A small shelf for a measuring jug hangs outside a sprayer's frame. Two ties, 208 mm apart, hold up its outer rail; I'd like both to be the same piece, so 300 a year.

Datum is the outer top edge of a 3 mm steel platform. The rail is 20 mm square tube, parallel to that edge. Its middle lies 265 mm further out, and its top 195 mm lower. Posts brace the rail sideways, so the tie only has to hold it up. Each tie takes 75 N of weight, jolts included. It is welded on top of the platform, where the first 35 mm in from the edge are free, and on top of the rail. Hands and clothing brush past, so no sharp corners between the two. It is painted with the frame.

A slim round bar does this: S235, 8 mm in diameter, bent twice in one plane and welded at both ends. Round bar has no edges along its length to catch a sleeve. Ends left square from the saw would still catch one: the outer end stands 1 mm past the rail and the inner one 8 mm high on the platform, where a hand or sleeve can meet them. So both rims are rounded by 1 mm before the rod is welded in.

The inner end lies flat on the platform for 27 mm, which gives a long weld on each side. The rod runs on 2 mm past the edge before its bend begins, so it doesn't bear on the corner. It then falls 195 mm in 244 mm, about 39°, and levels out again over the rail. There the straight end covers the rail's full 20 mm width and passes it by 1 mm.

At that slope 75 N of weight pulls with 120 N along the rod. Over 50 mm² that is 2.4 MPa, and bending at the platform's edge, 75 N × 6 mm over 50 mm³, adds 9 MPa. So the diameter is chosen for handling and welding, not for strength. Both bends have the same 12 mm radius, and one tool setting serves them.

The part in build123d (millimetres):

```python
"""Rack rod. x runs outward and z up; the origin is on the rod's axis, 4 mm above the platform's outer top edge."""

from build123d import *

FRAME_TUBE = (40, 40, 2)
LIGHT_TUBE = (30, 30, 2)
FRAME = FRAME_TUBE[0]
LIGHT = LIGHT_TUBE[0]
SHEET = 2
STOUT = 3
DECK_TOP = 730
DECK_LOW = DECK_TOP - FRAME
TOP_BAR_Z = 1057
PLATFORM_LOW = TOP_BAR_Z + LIGHT / 2
PLATFORM_TOP = PLATFORM_LOW + STOUT
GATE_Z = DECK_LOW + LIGHT / 2
RACK_H = 158
RACK_Z = GATE_Z + LIGHT / 2 + SHEET
RACK_ROD_D = 8
RACK_ROD_R = 12
RACK_ROD_EDGE = 1  # rounds the rims of both ends, which hands and sleeves can meet
RACK_ROD_DROP = RACK_Z + RACK_H - PLATFORM_TOP
RACK_ROD_PATH = [(-28, 0, 0), (6, 0, 0), (250, 0, RACK_ROD_DROP), (276, 0, RACK_ROD_DROP)]


def ring(outside, inside=0, plane=Plane.XY):
    with BuildSketch(plane) as sketch:
        Circle(outside / 2)
        if inside:
            Circle(inside / 2, mode=Mode.SUBTRACT)
    return sketch.sketch


def bent(path, radius, d, wall=0):
    """Sweeps a rod or tube through the corners of a path."""
    with BuildLine() as line:
        FilletPolyline(*path, radius=radius)
    start = Plane(origin=path[0], z_dir=Vector(path[1]) - Vector(path[0]))
    sweep(ring(d, d - 2 * wall if wall else 0, start), line.wire())


with BuildPart() as rod:
    bent(RACK_ROD_PATH, RACK_ROD_R, RACK_ROD_D)
    fillet([e for end in rod.faces().filter_by(GeomType.PLANE) for e in end.edges()], RACK_ROD_EDGE)

result = rod.part
```
